- Holds a robot's battery up under the top plate of its chest, so that the pack can be slid in and out from behind.
- Datum: midway between two M2 threads in the underside of that plate, at x = ±31; y back, distances down.
- Pack: five AA cells side by side, 73 wide, 15 high, 52 long, 145 g. Its top lies 3.5 mm down, under foam pads. It runs from y = −26.25, 0.4 mm behind the chest's front wall, to y = 25.75.
- A flat gate shuts the bay: its front face is at y = 26.35, with M2 screws at x = ±10, 24 mm down.
- Chest walls at x = ±46.3. The pelvis lies 25.9 mm down, as far back as y = 20.6, when the robot stands straight. The chest bows over it by 30° and leans back by 6°, about an axis at y = −12, 37.55 mm down.
- Load: 20 g in a fall, 28 N.
- Indoor use, 200 a year.

The pack needs a floor, two sides and a seat for the gate, all hung from two screws. A loop folded from 1.2 mm 5052 aluminium does this in one piece.

The walls leave 0.6 mm on each side of the pack. Their rear ends flare out by 25° to lead it in. The floor is 65.8 mm wide at the back, so it passes under the centres of the outer cells at ±29. It then folds down at the pack's rear end, as a tapped seat for the gate.

The lips turn inward over the pack to reach the screws. Lip and low screw head take 1.8 of the 3.5 mm above the cells. Two 5 mm holes in the floor let the screws and the driver through.

In a fall each lip carries 14 N at 6.7 mm from its screw, about 31 MPa in the fold.

The model, in build123d:

```python
"""Battery strap. A loop round the cells. Its floor runs back under all five, and folds down there as their lead-in and the gate's seat.
The origin is on the ground under the robot, with z up: the brief's datum lies at y = 12, z = 255.65."""

import math
from build123d import *

X, Y, Z = Vector(1, 0, 0), Vector(0, 1, 0), Vector(0, 0, 1)  # to the robot's left, backward, up
T = 1.2
BEND_R = 1.2
B = BEND_R + T  # from a fold's outer corner to where the wall is flat
FOLD_HOLE, FOLD_PITCH = 1.6, 9.5  # the row of holes that marks each fold
TAP, CLEAR = 2, 2.2  # M2 frame screws, at 0.1 N m and with thread lock
COLLAR_D, COLLAR_H = TAP + T, 0.8  # each tapped hole is drawn out to one diameter of thread
FOLD_PLAY = 0.25  # between a servo and each of two folded walls
CASE_PLAY = 0.4  # between a servo and the floor, bridge or servo that lies along it: its boss and screws alone place it
SERVO_W = 20
HALF = SERVO_W / 2  # also from the output to the near end
HORN_GAP = 2  # between the servo's plate and the cheek: the cheek's collars pass 0.6 over the case screws' heads
CHEEK_AT = T + HORN_GAP
HORN_AT = CHEEK_AT + T
HORN_T = 3
GLIDE_T, THRUST_PLAY = 2.5, 0.05
SHIM = GLIDE_T + THRUST_PLAY - HORN_GAP
ANKLE_Z, SHIN, THIGH, CROSS, TRUNK, NECK = 38.5, 73.5, 60.5, SERVO_W + CASE_PLAY, 66, 48.5
KNEE_Z = ANKLE_Z + SHIN
HIP_Z = KNEE_Z + THIGH
HIP_ROLL_Z = HIP_Z - CROSS
WAIST_Z = HIP_ROLL_Z + TRUNK
SHOULDER_Z = WAIST_Z + NECK
NEAR = -HALF - FOLD_PLAY
NEAR_HORN = NEAR - CHEEK_AT
GIRDLE_Z = SHOULDER_Z - 6
CHEST_Z = GIRDLE_Z - HORN_AT - SHIM  # underside of the chest's top
CHEST_FRONT = NEAR_HORN - T
CELLS = 5
CELL_PITCH = 14.5
CELL_D = 15
PACK_L = 52
PACK_W = (CELLS - 1) * CELL_PITCH + CELL_D
PACK_Y, PACK_TOP = CHEST_FRONT + 0.4, CHEST_Z - HORN_T - 0.5  # the cells pass 2 over the pelvis's fold in a full bow, and miss it at any angle
STRAP_X, STRAP_Y, STRAP_W, STRAP_Z = PACK_W / 2 + 0.6, 12, 14, PACK_TOP - CELL_D - T
STRAP_SCREWS = [(-31, STRAP_Y), (31, STRAP_Y)]
FLARE, FLARE_L = 25, 6  # the strap's walls open backward, and lead the pack in
GATE_Y = PACK_Y + PACK_L + 0.6
GATE_DROP = 7.5
GATE_SCREWS = [(-10, STRAP_Z - 4.3), (10, STRAP_Z - 4.3)]


def level(z):
    """Drawn in x and y; the wall rises from z."""
    return Plane.XY.offset(z)


def side(x):
    """Drawn in y and z; the wall lies to the left of x."""
    return Plane.YZ.offset(x)


def front(y):
    """Drawn in x and z; the wall lies in front of y."""
    return Plane.XZ.offset(-y)


def outline(*corners, mode=Mode.ADD):
    """A polygon of corners (u, v), or (u, v, radius)."""
    points = [Vector(*c[:2]) for c in corners]
    if sum(a.cross(b).Z for a, b in zip(points, points[1:] + points[:1])) < 0:
        return outline(*corners[::-1], mode=mode)
    face = Face(Wire.make_polygon(points))
    for point, corner in zip(points, corners):
        if corner[2:]:
            face = face.fillet_2d(corner[2], [face.vertices().sort_by_distance(point)[0]])
    add(face, mode=mode)


def both_sides(*corners):
    """The corners of one half, and their mirror image."""
    return [*corners, *[(-u, *rest) for u, *rest in corners[::-1]]]


def holes(diameter, *places):
    with Locations(*places):
        Circle(diameter / 2, mode=Mode.SUBTRACT)


def collars(face, way, places):
    """Tapped collars on a wall's face. way: 1 along the face's normal, -1 against it."""
    with BuildSketch(face) as rings:
        with Locations(*places):
            Circle(COLLAR_D / 2)
        holes(TAP, *places)
    extrude(rings.sketch, amount=COLLAR_H, dir=face.z_dir * way)


def fold(start, end, one, other, pitch=FOLD_PITCH):
    """A right-angled fold with its row of holes, along the outer corner from start to end. one, other: the ways in which its two walls leave it."""
    start, end = Vector(start), Vector(end)
    length, along = (end - start).length, (end - start).normalized()
    centre = start + (one + other) * B
    section = Face(Wire.make_polygon([centre - one * BEND_R, centre - one * B, centre - one * B + along * length, centre - one * BEND_R + along * length]))
    bend = Solid.revolve(section, 90, Axis(centre, one.cross(other)))
    count = int((length - 5) // pitch) + 1
    for k in range(count):
        spot = centre + along * (length / 2 + (k - (count - 1) / 2) * pitch)
        bend -= Solid.make_cone(FOLD_HOLE / 2 - 0.35, FOLD_HOLE / 2 + 0.35, B + 0.6, Plane(spot, x_dir=along, z_dir=-one - other))  # folding flares each hole
    add(bend)


def flare(start, end, way, out):
    """A wall's end, bent outward. start, end: along the edge of its inner face. way: in which the wall runs."""
    section = Face(Wire.make_polygon([Vector(start), Vector(end), Vector(end) + out * T, Vector(start) + out * T]))
    axis = Axis(Vector(start) + out * B, way.cross(out))
    add(Solid.revolve(section, FLARE, axis))
    add(Solid.extrude(section.rotate(axis, FLARE), (way * math.cos(math.radians(FLARE)) + out * math.sin(math.radians(FLARE))) * FLARE_L))


first, last, half, lip = STRAP_Y - STRAP_W / 2, STRAP_Y + STRAP_W / 2, STRAP_X - BEND_R, 27
mouth, low, high = last + 1.5, STRAP_Z + B, CHEST_Z - B
with BuildPart() as strap:
    with BuildSketch(level(STRAP_Z)):
        outline(*both_sides((half, first), (half, last), (half - 3, last + 5), (half - 3, GATE_Y - B)))
        holes(5, *STRAP_SCREWS)  # for the screws and their driver
    extrude(amount=T)
    with BuildSketch(front(GATE_Y)):
        outline(*both_sides((half - 3, STRAP_Z - BEND_R), (half - 3, STRAP_Z - GATE_DROP, 2)))
        holes(TAP, *GATE_SCREWS)
    extrude(amount=T)
    collars(front(GATE_Y - T), 1, GATE_SCREWS)
    fold((3 - half, GATE_Y, STRAP_Z + T), (half - 3, GATE_Y, STRAP_Z + T), -Y, -Z, pitch=CELL_PITCH * 3)
    for out, screw in zip((-1, 1), STRAP_SCREWS):
        corner = out * (STRAP_X + T)
        with BuildSketch(side(min(corner, out * STRAP_X))):
            outline((first, low), (mouth, low), (mouth, high), (first, high))
        extrude(amount=T)
        flare((out * STRAP_X, mouth, low), (out * STRAP_X, mouth, high), Y, X * out)
        with BuildSketch(level(CHEST_Z - T)):
            outline((out * half, first), (out * lip, first, 2), (out * lip, last, 2), (out * half, last))
            holes(CLEAR, screw)
        extrude(amount=T)
        fold((corner, first, STRAP_Z), (corner, last, STRAP_Z), X * -out, Z)
        fold((corner, first, CHEST_Z), (corner, last, CHEST_Z), X * -out, -Z)

result = strap.part
```
